- Gives an inductive sensor a true round track, from which a magnetic bearing learns where the lower end of its shaft is.
- Distances run down the shaft from the lower end of the bearing's magnet ring, 34 mm across, against which this part sits.
- Sensor: 34.8 bore, from 5 to 12. The gap to the track is 0.4.
- Shaft: steel, seat 23.22 across from 0 to 13, then 20 across. The part goes on from below, as the last of several rings.
- A fixed bearing retainer lies at 15.
- Speed 33,000 rpm, up to 120 °C, in thin nitrogen. The shaft can float 0.2 up or down, and must not touch the retainer.
- Needed: 300 a year, one in each pump.

The sensor must see the same steel all the way round and at every height the shaft can take. The collar is therefore a plain ring, 13 mm long. Less its chamfer it runs 0.5 mm past the sensor's lower edge, more than the 0.2 mm float, and it stays 2 mm off the retainer. Its outside is 34 mm, for the 0.4 mm gap.

No key or screw breaks the track or upsets the balance: the ring is shrunk on. Its bore of 23.2 mm grips the seat by 0.01 mm on the radius. At full speed the surface moves at 3,456 × 0.017 = 59 m/s and the stress is about 7,850 × 59² = 27 MPa. That opens the bore by less than 0.002 mm on the radius, so the ring stays tight. 

It is turned from heat-treated 42CrMo4 tube and nickel-plated. The bore is ground, because a grip of 0.01 mm needs a close size.

CAD program (OpenSCAD, mm):

```openscad
// Target collar. z = 0 is its lower end, 13 mm below the magnet ring, and z points up the shaft.

$fn = 96;

EDGE = 0.5;

Z_BORE_END = 292;
SENSOR_H = 7;
SHORT_H = 7;
RADIAL_H = 16;
LONG_H = 25;
MOTOR_H = 24;
OVERHANG = 2;
Z_UPPER_CORE = Z_BORE_END - SENSOR_H - SHORT_H - RADIAL_H;
Z_MOTOR = Z_UPPER_CORE - LONG_H - MOTOR_H;
Z_LOWER_CORE = Z_MOTOR - LONG_H - RADIAL_H;
Z_LOWER_SENSOR = Z_LOWER_CORE - SHORT_H - SENSOR_H;
STACK_R = 17;
CORE_R = 12;
Z_TARGET = Z_LOWER_SENSOR - 1;
TARGET_BORE = CORE_R - 0.2 * 2;  // each hot ring slides freely up to its own seat

// A turned section, counter-clockwise in (r, z), with all four corners broken, at the bore too.
module half_section(inner, outer, height, edge = EDGE) {
    polygon([
        [inner + edge, 0],
        [outer - edge, 0],
        [outer, edge],
        [outer, height - edge],
        [outer - edge, height],
        [inner + edge, height],
        [inner, height - edge],
        [inner, edge]
    ]);
}

module ring(inner, outer, height, edge = EDGE) {
    rotate_extrude()
        half_section(inner, outer, height, edge);
}

ring(TARGET_BORE, STACK_R, Z_LOWER_CORE - OVERHANG - Z_TARGET);
```
